A drone's tank and batteries hang from its legs through brackets like this; 200 of this hand are needed a year. Datum is a point on the axis of a 16 mm leg, which leans 18.5° inward and has an M3 bolt hole running fore and aft there. The tank's fixing screw stands upright 38.3 mm inboard and 44 mm along the machine from the datum, to the left as one looks inboard from the leg. On that screw, a metal sleeve 8 mm across and 18 mm long fills the space between a tank boss, whose top is 2 mm above the datum, and the battery tray. The boss is 8 mm high with a 20 mm foot on the tank's skin. A hard landing can put 340 N down on the bracket. Spray liquid may drip on it.

A leaning collar joined to an upright boss round a corner would take several milling set-ups. Printed in PA12 it is one piece, needs no tool at 200 a year, and stands the wet.

The collar is 23 mm across on a 16.2 mm bore, with flat seats for the M3 cross bolt. From it a 12 mm deep arm turns toward the tank screw and keeps 0.8 mm above the tank's skin. Where it leaves the collar it is 17 mm wide. As a plain cantilever under 340 N it sees 22 MPa of bending there, on a lever of 26 mm, and 27 MPa of shear from twist, on one of 43.5 mm: about 51 MPa together, by von Mises. Sintered PA12 breaks at about 45 MPa, so the arm as drawn is too weak, by some 13%. Before it is made, the arm must be thickened upward from 12 to 16 mm, which brings it to about 30 MPa and leaves 9 mm free under the tray. A landing test must still confirm the arm and the collar.

At the screw the arm rises into a block 18 mm high, so the tray rests on it. Its underside is cut away to pass over the tank boss. An 8.3 mm hole takes the sleeve, which bears the screw's clamping force, so the nylon does not creep under it.

The model, in FreeCAD:

```python
"""Tank hanger left hand."""

import math

import FreeCAD as App
import Part
from FreeCAD import Vector

CLEAR = {3: 3.4, 4: 4.5}
LEAD_IN = 0.5
GLUE_LINE = 0.15
SKID_X = 206
SKID_Z = 30
LEG_Y = 104
SPLAY = 18.5
LEG_D = 16
HANGER_S = 289
FITTING_D = 21
FITTING_W = 20
TANK_R = 12
TANK_TOP = 286
MOUNT_H = 8
MOUNT_FLANGE = (20, 2)
HANGER_SCREW = (76, 60)
HANGER_SLEEVE = (5, 8)
HANGER_GAP = 0.8
TRAY_Z = 324
SIN, COS = math.sin(math.radians(SPLAY)), math.cos(math.radians(SPLAY))
HANGER_X, HANGER_Z = SKID_X - HANGER_S * SIN, SKID_Z + HANGER_S * COS
HANGER_L = TRAY_Z - TANK_TOP - TANK_R - MOUNT_H
Y = Vector(0, 1, 0)
Z = Vector(0, 0, 1)
BOTH = (1, -1)


def prism(points, bottom, height, radius=0):
    corners = [Vector(a, b, bottom) for a, b in points]
    solid = Part.Face(Part.makePolygon(corners + corners[:1])).extrude(Z * height)
    if radius:
        solid = solid.makeFillet(radius, [e for e in solid.Edges if e.BoundBox.ZLength > height / 2])
    return solid


def rod(d, start, end):
    way = end - start
    return Part.makeCylinder(d / 2, way.Length, start, way)


def block(xs, ys, zs, radius=0):
    return prism([(xs[0], ys[0]), (xs[1], ys[0]), (xs[1], ys[1]), (xs[0], ys[1])], min(zs), abs(zs[1] - zs[0]), radius)


def lead_in(d, mouth, way):
    """A cone that widens a bore at its mouth and runs out inside the bore."""
    return Part.makeCone(d / 2 + LEAD_IN, d / 2 - LEAD_IN, 2 * LEAD_IN, mouth, way)


BORE_D = LEG_D + 0.2


def cross_bolt(part, at, way):
    """Two flat seats and a hole for a bolt through a fitting and its tube."""
    for s in BOTH:
        part = part.cut(rod(9, at + way * (s * FITTING_W / 2), at + way * (s * FITTING_W)))
    return part.cut(rod(CLEAR[3], at - way * FITTING_W, at + way * FITTING_W))


def make_tank_hanger(hand):
    """About the datum, where the cross bolt meets the leg's axis; inboard is -x. Hand 1 reaches toward +y, hand -1 toward -y."""
    leg, low = Vector(-SIN, 0, COS), TANK_TOP + TANK_R + HANGER_GAP - HANGER_Z
    x, y = HANGER_SCREW[0] - HANGER_X, LEG_Y - HANGER_SCREW[1]
    top = TRAY_Z - HANGER_Z

    arm = [(-4, -7), (-21, -9), (-28, 2), (x - 8, 17), (x - 8, y + 9), (x + 8, y + 9), (x + 8, 24), (-16, 10), (-4, 7)]
    p = prism([(a, hand * b) for a, b in arm], low, 12, 2)
    p = p.fuse(block((x - 8, x + 8), (hand * 20, hand * (y + 9)), (low, top), radius=2)).removeSplitter()
    p = p.cut(block((x - 9, x + 9), (hand * (y - MOUNT_FLANGE[0] / 2 - 1), hand * (y + 10)), (low, top - HANGER_L)))  # passes over the tank's mount
    p = p.fuse(rod(FITTING_D + 2, leg * -6, leg * 8)).removeSplitter()
    p = cross_bolt(p, Vector(0, 0, 0), Y)
    p = p.cut(rod(BORE_D, leg * -20, leg * 20))
    p = p.cut(lead_in(BORE_D, leg * -6, leg))
    p = p.cut(lead_in(BORE_D, leg * 8, leg * -1))
    p = p.cut(rod(HANGER_SLEEVE[1] + 2 * GLUE_LINE, Vector(x, hand * y, low - 1), Vector(x, hand * y, top + 1)))
    return p.removeSplitter()


result = make_tank_hanger(-1)
Part.show(result)
```
